Behind a 59 × 172 mm window in a drive's 1.2 mm thick front cover, one piece must carry the display and the control board and close the window round their sockets. From the window's lower left corner, the display (33.5 × 12.5 mm) is centred at 24.8, 157.3; five 3.5 mm keys start at 11, 145 and go right every 7 mm; a 1.8 mm lamp is at 52, 134.5. The display board's two fixings are at 5.5, 135 and 46.5, 164. Two stacked network jacks (13.5 × 32 mm together) centre on 38.7, 109.6, and D-sub sockets 53 and 31 mm long on 39.2, at heights 65.5 and 22.3. The control board stands at right angles to the window, 18 mm from the case's right wall, whose inner face is at 65; its four fixings lie 21 and 69 mm behind the cover's front, at heights 26.5 and 143. 1,500 a year.

Both boards should be fitted on the bench and go into the case as one unit, so the panel is an L. Its face closes the window, and a flange runs back along the right wall to carry the control board. It is folded from 1.2 mm DC01, laser cut and powder coated.

The face overlaps the window by about 3.5 mm at the left, top and bottom, so no gap shows. The flange is 136 mm high and reaches 77 mm behind the cover's front, past the rear fixings. Four 7.1 mm holes take pressed-in standoffs for the control board, and screws through the wall can use the same standoffs. Two 4.2 mm holes hold the display board's.

The display opening has 0.5 mm of play all round. The key holes are 4.6 mm, so a slightly shifted board cannot jam a key.

The jacks and the D-sub sockets share one opening of 14.5 × 120.1 mm. Openings cut to the D-sub flanges' 53 and 30.8 mm would have no play, the powder would make them smaller still, and the webs beside them would be only 1.2 and 1.3 mm wide. The shared one has 0.5 mm of play at each side of the jacks, 0.4 mm above them and 1 mm below the lower D-sub socket. The widest gap it leaves is 1.6 mm, between the jacks and the upper D-sub socket.

CAD program (CadQuery, mm):

```python
"""Control panel. x runs right, y back from the cover's front and z up; the window's lower left corner is at x = 31, z = 142."""

import math

import cadquery as cq

WIDTH = 198
SHEET, BEND_R = 1.2, 1.2
BEND = SHEET + BEND_R
CASE_X = WIDTH / 2 - SHEET - 0.6
WALL_X = CASE_X - SHEET
PANEL_SCREWS = [(y, z) for y in (21, 69) for z in (168.5, 285)]
WINDOW_X, WINDOW_Z, PANEL_Y, PANEL_LAP = (31, 90), (142, 314), 1.5, 3.5
DISPLAY_AT, DISPLAY = (55.8, 299.3), (33.5, 12.5, 8)
KEYS = [(42 + 7 * k, 287) for k in range(5)]
RUN_LAMP_AT, DISPLAY_POSTS = (83, 276.5), [(36.5, 277), (77.5, 306)]
RJ45, RJ45_Z = (13.5, 15.8, 21), (243.5, 259.7)
CN1 = (164.3, 30.8, 24.99, 16.3)  # the lower D-sub socket, IEC 60807 shell E: z, flange, posts, shell
BOARD_T = 1.6
PANEL_POST = 18
CONTROL_X = WALL_X - PANEL_POST
PORT_X = CONTROL_X - BOARD_T
CONTROL_Y = (4, 74.5)
STANDOFF_D = {3: 4.2, 4: 7.1}


def fold(middle, width, reach):
    """A square bend with its flange. middle: of the sheet's edge, on the inner face; reach: from that face."""
    s = math.sqrt(0.5)
    return (
        cq.Workplane("XY", origin=middle)
        .moveTo(0, -SHEET)
        .threePointArc((BEND * s, BEND_R - BEND * s), (BEND, BEND_R))
        .lineTo(BEND, reach)
        .lineTo(BEND_R, reach)
        .lineTo(BEND_R, BEND_R)
        .threePointArc((BEND_R * s, BEND_R - BEND_R * s), (0, 0))
        .close()
        .extrude(width / 2, both=True)
    )


def drive_front(y):
    """Faces the covers; its points are (x, z)."""
    return cq.Workplane("XZ", origin=(0, y, 0))


FLAT_X = WALL_X - BEND  # where the flat face ends and the bend begins


def span(pair):
    return pair[1] - pair[0]


def middle(pair):
    return sum(pair) / 2


play = 0.5
x = (WINDOW_X[0] - PANEL_LAP, FLAT_X)
z = (WINDOW_Z[0] - PANEL_LAP, WINDOW_Z[1] + PANEL_LAP)
ports_z = (CN1[0] - CN1[1] / 2 - 1, RJ45_Z[1] + RJ45[1] / 2 + 0.4)  # one opening for all sockets, as webs between them would be too thin

panel = (
    cq.Workplane("XY", origin=(x[0], PANEL_Y, z[0]))
    .box(span(x), SHEET, span(z), centered=False)
    .copyWorkplane(drive_front(PANEL_Y + SHEET))
    .pushPoints([DISPLAY_AT])
    .rect(DISPLAY[0] + 2 * play, DISPLAY[1] + 2 * play)
    .pushPoints(KEYS)
    .circle(1.8 + play)
    .pushPoints([RUN_LAMP_AT])
    .circle(0.8 + play)
    .pushPoints([(PORT_X - RJ45[0] / 2, middle(ports_z))])
    .rect(RJ45[0] + 1, span(ports_z))
    .pushPoints(DISPLAY_POSTS)
    .circle(STANDOFF_D[3] / 2)
    .cutBlind(SHEET)
)

flange = (
    fold((FLAT_X, PANEL_Y + SHEET, 226), 136, CONTROL_Y[1])
    .copyWorkplane(cq.Workplane("YZ", origin=(WALL_X, 0, 0)))
    .pushPoints(PANEL_SCREWS)
    .circle(STANDOFF_D[4] / 2)
    .cutBlind(-SHEET)
)

result = panel.union(flange)
```
